- Part of a pump piston's valve: it holds the upper end of the closing spring and limits how far the valve disc opens.
- It sits on a 10 mm chromed rod. Datum: the underside of the retaining clip, which is 16 mm across.
- Spring: 15 mm outside, 1 mm wire, upper end 1.5 mm below the datum. It is 12 mm long with the valve shut and must stay centred.
- Valve disc: 10.3 mm hole, top face 13.5 mm below the datum when shut. It must stop after rising 4 mm.
- Load: a few newtons from the spring, and the disc's tap on every stroke.
- Works in oil and diesel up to 60 °C, for 60,000 strokes.
- 8,000 a year.

One small moulding can do both jobs, so I make a flanged sleeve in acetal, which stands oil and repeated light taps.

The flange is 18 mm across and 1.5 mm thick. It covers the spring's end and spreads its force under the clip. The sleeve hangs 8 mm below the flange, inside the spring. With 12 mm between flange and disc, that leaves exactly 4 mm of lift before the disc meets the sleeve's end.

The sleeve is 12.8 mm across at the flange and 12.6 mm at its tip, in a spring of 13 mm inside diameter, so the coil stays centred without rubbing hard. The bore is 10.3 mm, opening to 10.5 mm, and slides easily onto the rod. These tapers are also the draft: the mould parts under the flange. The sleeve's wall is 1.05 to 1.23 mm.

The model, in FreeCAD:

```python
"""Spring seat. Its sleeve centres the spring and stops the disc.

z = 0 is the flange's underside, 1.5 mm below the clip's underside; z runs up towards the clip.
"""

import FreeCAD as App
import Part
from FreeCAD import Vector

LIFT = 4
SPRING_L = 12
SEAT_D = 18
SEAT_T = 1.5

profile = Part.makePolygon([
    Vector(5.15, 0, SEAT_T),
    Vector(SEAT_D / 2 - 0.1, 0, SEAT_T),
    Vector(SEAT_D / 2, 0, 0),
    Vector(6.4, 0, 0),
    Vector(6.3, 0, LIFT - SPRING_L),
    Vector(5.25, 0, LIFT - SPRING_L),
    Vector(5.15, 0, SEAT_T),
])
seat = Part.Face(profile).revolve(Vector(0, 0, 0), Vector(0, 0, 1), 360)

result = seat
Part.show(result)
```
